On top of a forklift's central lifting ram, a wheel on each side turns a chain and a hose over to the carriage. Design that wheel. Distances run sideways from the ram's centre, in mm.

The ram's eye ends at 17. A leaf chain runs at 33.5. It is 22.8 over its pins and 15.1 deep, and wants a groove of at least 24 and a tread of at least 80 diameter. Its centreline must turn at a radius of about 50. A 12 hose runs at 56.5, also at radius 50; its own limit is 32.

The wheel turns on a bought bearing of 55 outside diameter, whose outer ring lies from 17.5 to 50.5. Outside it, on the 30 pin, sits a circlip that needs 39 diameter to clear. A fixed keeper passes at radius 61.

The chain pulls 8.4 kN on each run, so the bearing sees 16.7 kN. Need: 120 a year, two a truck.

Chain plates rub and press on the tread, so I use C45, turned from bar. At 120 a year that beats paying for a casting pattern.

The chain groove is 25 mm wide on an 84 mm tread. The hose groove is 13 mm wide on an 88 mm floor. Both lines then turn at a radius of about 50 mm and travel equally. The rims reach 59 mm radius, 2 mm under the keeper, so neither line can climb out.

The bearing sits almost exactly under the chain, 0.5 mm off its centreline, so the 16.7 kN hardly tips the wheel. The load turns relative to the outer ring, which would creep in a loose seat. So the seat is ground to 54.95 mm for a press fit, 33 mm deep up to a shoulder. Beyond the shoulder the bore is 46 mm, which clears the circlip. The wheel is 49 mm wide overall.

The model, in OpenSCAD:

```openscad
// Ram sheave. z runs along its axis, away from the ram; z = 0 is its inner face, 17.5 from the ram's centre.

$fn = 180;
eps = 0.01;

CHAIN_D = 16;  // leaf chain BL544 (ISO 4347 LH1044): pitch 15.875, plates 15.1 deep, 22.8 over the pins, 66.7 kN; it wants a groove of 24 and a tread of 80
CHAIN_W = 25;
HOSE_D = 12;
BEARING_D = 55;
BEARING_W = 33;
SHEAVE_BORE = 46;
SHEAVE_RIM = 9;
BEARING_SEAT = BEARING_D - 0.05;  // P7: the outer ring turns under the load, and is pressed in
RAM_SHEAVE_R = 50;
RAM_SHEAVE_Y = [17.5, 66.5];
FREE_CHAIN_Y = 33.5;
FREE_HOSE_Y = 56.5;

rim = RAM_SHEAVE_R + SHEAVE_RIM;
width = RAM_SHEAVE_Y[1] - RAM_SHEAVE_Y[0];
seat = BEARING_SEAT / 2;

// Half section of a groove: middle z, width w and root radius floor_r.
module groove(z, w, floor_r) {
    translate([floor_r, z - w / 2])
        square([rim - floor_r + eps, w]);
}

rotate_extrude()
    difference() {
        polygon([
            [seat + 1, 0], [rim, 0], [rim, width],
            [SHEAVE_BORE / 2, width], [SHEAVE_BORE / 2, BEARING_W],
            [seat, BEARING_W], [seat, 1]
        ]);
        groove(FREE_CHAIN_Y - RAM_SHEAVE_Y[0], CHAIN_W, RAM_SHEAVE_R - CHAIN_D / 2);
        groove(FREE_HOSE_Y - RAM_SHEAVE_Y[0], HOSE_D + 1, RAM_SHEAVE_R - HOSE_D / 2);
    }
```
